Background: metal struts are screwed to the inside of a printed nylon leg cuff. Nylon creeps under a screw head, so something must take the clamping force.
- Strut: 2.5 mm thick, with a 6.0 mm hole.
- Cuff: 3.5 mm of nylon outside the strut, with a 6.5 mm hole.
- Screw: M4 x 6 button head, 7.6 mm across, fitted from outside. The inside can't be reached with a tool once the cuff is padded.
- The joint may pinch the nylon only slightly.
- Up to 300 N across the joint if the glue between strut and cuff carries nothing.
- No more than 1 mm may stand inward of the strut, towards the leg.
- 96 needed a year.

One flanged sleeve can be both nut and spacer. It is pressed into the strut from inside: 6.03 mm in a 6.0 mm hole, so it cannot turn or fall out when the screw is undone.

Strut and nylon together are 6.0 mm thick. The barrel is 5.9 mm long, so the screw head squeezes the nylon by 0.1 mm and then seats on metal. In a sleeve tapped right to its end it could jam short of that: a standard M4 screw can lack full thread for three pitches, 2.1 mm, under its head. So the outer 2.3 mm of the bore is opened to 4.3 mm, with 0.2 mm to spare for the depth's tolerance, which leaves the screw 6 - 2.3 = 3.7 mm in the thread. The 9 mm flange is 0.8 mm thick, inside the 1 mm allowed, and bears on the strut's inner face against the push of the squeezed nylon. The rest of the screw's pull stays within the sleeve.

The M4 thread leaves about 1 mm of wall; round the wider bore it is 0.9 mm. At 300 N the barrel presses on the strut's hole with 300 / (6 × 2.5) = 20 MPa, light for aluminium. The part is round throughout, so it is turned and tapped from bar, with 0.3 mm lead-ins for pressing, and anodised black.

The model, in FreeCAD:

```python
"""Cuff sleeve."""

import FreeCAD as App
import Part
from FreeCAD import Vector

PRESS = 0.03
LEAD_IN = 0.3
STRUT_T = 2.5
CUFF_SEAT = 3.5
SLEEVE_D = 6
SLEEVE_FLANGE = (9, 0.8)
SQUEEZE = 0.1
RELIEF = (4.3, 2.3)  # diameter and depth of the wider bore; an M4 screw may lack full thread for 2.1 mm under its head


def turned(profile):
    """A solid of revolution about z from its corners (radius, z)."""
    points = [Vector(r, 0, z) for r, z in profile]
    section = Part.Face(Part.makePolygon(points + points[:1]))
    return section.revolve(Vector(0, 0, 0), Vector(0, 0, 1), 360)


def sleeve_profile(d, length, flange):
    """A flanged sleeve nut, from its barrel's end to its flange's back. The flange bears at z = 0."""
    r, rim, back = d / 2, flange[0] / 2, -flange[1]
    return [(r - LEAD_IN, length), (r, length - LEAD_IN), (r, 0), (rim, 0), (rim, back + LEAD_IN), (rim - LEAD_IN, back)]


CUFF_SLEEVE = sleeve_profile(SLEEVE_D + PRESS, STRUT_T + CUFF_SEAT - SQUEEZE, SLEEVE_FLANGE)

top, back = CUFF_SLEEVE[0][1], CUFF_SLEEVE[-1][1]
sleeve = turned([(0, top), *CUFF_SLEEVE, (0, back)])
sleeve = sleeve.cut(Part.makeCylinder(4 / 2, top - back + 2, Vector(0, 0, back - 1)))
sleeve = sleeve.cut(Part.makeCylinder(RELIEF[0] / 2, RELIEF[1] + 1, Vector(0, 0, top - RELIEF[1])))

result = sleeve.removeSplitter()
Part.show(result)
```
